- Job: one of four series coils that magnetise a phase of a stepper motor at 3 A.
- It sits on an insulated pole, 7.9 mm wide and 33.8 mm long over its end caps, whose edges are rounded 0.8 mm.
- Radial room ends at 24.05 mm off the motor's axis, but over the end caps only at a flange at 24.9 mm, which leaves the coil's start a way in behind the end turns. The room begins at 20.9 mm beside the pole, on an insulated pole shoe that slopes away toward the slot's mouth, and nowhere below 20.2 mm. The next pole, at 45°, carries the same winding.
- Its ends go to two square pins of 0.64 mm, 23.9 mm out from the axis and 8.4 mm to either side of the pole's middle. Both stand at the pole's rear end, and are free for the wire from 1.4 to 4.1 mm beyond the end cap's face. There a circuit board begins, which the end turns must clear too.
- It must give at least 75 ampere-turns at no more than 0.2 ohm cold.
- The pole can only be reached through a slot mouth of 1.9 mm.
- 1.6 million a year.

The narrow mouth rules out a ready-made coil, so a needle lays the wire straight onto the pole.

I choose 29 turns of 0.6 mm copper: 87 ampere-turns at 3 A. A mean turn is about 94 mm, so 2.7 m of wire has 2.7 × 0.0172 / 0.283 = 0.16 ohm and gives off 1.5 W.

With enamel, each wire takes 0.64 mm. The first two layers hold five rows. From the third on, the sloping shoe makes room for a sixth row, which takes 3.84 mm of the 3.85 mm there. The sixth layer is about half full. On the end caps six layers stand 3.84 mm high, under the board at 4.1 mm. Corners start at 1.1 mm on the wire's centre, which follows the rounded caps, and grow with each layer.

The wire is wrapped twice round the start pin, laid forward through one slot and back through the other, and wrapped twice round the finish pin. Solderable enamel saves stripping the ends.

The model, in build123d:

```python
"""Coil."""

import math
from build123d import *

STACK_L = 32
POLES = 8
POLE_W = 5.6
YOKE_AT = 25.2  # from the axis to the bottom of a slot
POLE_PITCH = 360 / POLES
LINER_PLAY = 0.05
LINER_T = 1.1  # at the root; the draft leaves 0.8 at the tip, the least that fills
CAP_T = 0.9  # on the stack's end face, under the end turns
LINER_AT = YOKE_AT - LINER_PLAY - LINER_T
PIN_SEAT = 0.8  # diameter of the round hole that holds the square pin; the wraps are laid round the same diameter
PIN_AT = 25.3  # along the slot's middle, beyond the needle's way
PIN_PITCH = 2.8
TURNS = 29
ROWS = (5, 5, 6, 6, 6, 6)  # in each layer; the shoe's sloping back leaves room for one more from the third on
WIRE_D = 0.6
ENAMEL = 0.04
WIRE_PITCH = WIRE_D + ENAMEL
WIRE_BEND = 1.1
WRAPS = 2  # each end is wrapped round its pin
WRAP_AT = 2.9
WRAP_PITCH = 0.75
WRAP_BEND = 0.66
START_AT = 6.5  # from the pole's middle to where the coil's start drops from its pin to the cap
WRAP_R = (PIN_SEAT + WIRE_PITCH) / 2


def tan(degrees):
    return math.tan(math.radians(degrees))


def turned(point, degrees):
    """A point of the plane, turned about the axis."""
    c, s = math.cos(math.radians(degrees)), math.sin(math.radians(degrees))
    return (point[0] * c - point[1] * s, point[0] * s + point[1] * c)


COIL_PINS = [turned((PIN_AT, -side * PIN_PITCH / 2), side * POLE_PITCH / 2) for side in (-1, 1)]  # start and finish of the first coil


def wrap_corners(pin, side):
    """A coil's end climbs its pin. side: 1 if the wire comes to it along +y, -1 along -y."""
    square = [(-1, -1), (-1, 1), (1, 1), (1, -1)]
    corners = [Vector(*pin, STACK_L + WRAP_AT + (k + 1) // 4 * WRAP_PITCH) + Vector(square[k % 4]) * side * WRAP_R for k in range(4 * WRAPS + 2)]
    return [(corner, WRAP_BEND) for corner in corners[:-1]] + [(corners[-1] + (corners[-2] - corners[-1]) * 0.4, 0)]


def coil_corners():
    """The wire's way round the first pole, from the start pin to the finish pin: (corner, bend radius). The stack lies from z = 0 to STACK_L."""
    legs = [(row, layer) for layer, rows in enumerate(ROWS) for row in sorted(2 * list(range(rows)), reverse=bool(layer % 2))[bool(layer):]][:2 * TURNS]
    x = lambda row: LINER_AT - (row + 0.5) * WIRE_PITCH
    y = lambda layer: POLE_W / 2 + LINER_PLAY + LINER_T + (layer + 0.5) * WIRE_PITCH
    over = lambda layer: CAP_T + (layer + 0.5) * WIRE_PITCH
    bend = lambda layer: WIRE_BEND + layer * WIRE_PITCH
    way = wrap_corners(COIL_PINS[0], -1)[:0:-1]
    way += [(Vector(way[-1][0].X, -START_AT, STACK_L + z), WRAP_BEND) for z in (WRAP_AT, over(0))]
    for k, ((row, layer), (_, next_layer)) in enumerate(zip(legs, legs[1:] + legs[-1:])):
        side = -1 if k % 2 else 1  # forward through one slot, back through the other
        way += [(Vector(x(row), side * y(layer), STACK_L / 2 + end * (STACK_L / 2 + over(level))), bend(layer)) for end, level in ((side, layer), (-side, next_layer))]
    last = way[-1][0]
    return way + [(Vector(last.X, y(0), last.Z), WIRE_BEND)] + wrap_corners(COIL_PINS[1], 1)


def bend_lead(into, onward, radius):
    """How far before its corner a bend begins."""
    return radius * tan(into.get_angle(onward) / 2)


way = coil_corners()
with BuildPart() as coil:
    with BuildLine() as wire:
        here = way[0][0]
        for (before, _), (corner, radius), (after, _) in zip(way, way[1:], way[2:]):
            into, onward = (corner - before).normalized(), (after - corner).normalized()
            lead = bend_lead(into, onward, radius)
            Line(here, corner - into * lead)
            here = corner + onward * lead
            TangentArc(corner - into * lead, here, tangent=into)
        Line(here, way[-1][0])
    with BuildSketch(Plane(way[0][0], z_dir=way[1][0] - way[0][0])):
        Circle(WIRE_D / 2)
    sweep(path=wire.wire())

result = coil.part
```
